The steel core of a capacitive grass probe needs an insulating skin that grass, stones and sun wear on all season, under a robotic mower whose floor is 60 mm above the ground; nothing may hang lower than 30 mm above it. In mm from the floor's underside, the core is a 6 mm rod, 24 long, with a collar 8 across and 1.5 thick against the floor and a knurl from 4 to 12 below. An O-ring groove in the floor spans diameters 8 to 10.6 and must be covered, and 24,000 are needed a year.

The skin must insulate and seal, so it is moulded straight over the core in ASA, which stands sun and water. It shrinks tight onto the rod, and the knurl locks the two together.

It is 26 mm long, which puts 2 mm of plastic under the rod's end and leaves the tip 34 mm above the ground.

At the floor it is 10.8 mm across. Its flat top just covers the O-ring's groove and presses the ring while the steel collar takes the clamp force.

From there it tapers to 9.6 mm. The taper frees it from the mould and still leaves 1.8 mm round the rod near the tip. The tip is rounded by 2 mm so that stems slide past.

The model, in CadQuery:

```python
"""Probe sleeve."""

import cadquery as cq

PROBE_D, PROBE_L = 10, 26
ELECTRODE_D = 6
ELECTRODE_L = 24
ELECTRODE_COLLAR = (8, 1.5)


def probe_body():
    return (
        cq.Workplane("XZ")
        .polyline([(0, 0), (PROBE_D / 2 + 0.4, 0), (PROBE_D / 2 - 0.2, -PROBE_L), (0, -PROBE_L)])
        .close()
        .revolve(360, (0, 0, 0), (0, 1, 0))
        .faces("<Z")
        .edges()
        .fillet(2)
    )


d, t = ELECTRODE_COLLAR
sleeve = (
    probe_body()
    .faces(">Z")
    .workplane(origin=(0, 0, 0))
    .cboreHole(ELECTRODE_D, d, t, depth=ELECTRODE_L)
)

result = sleeve
```
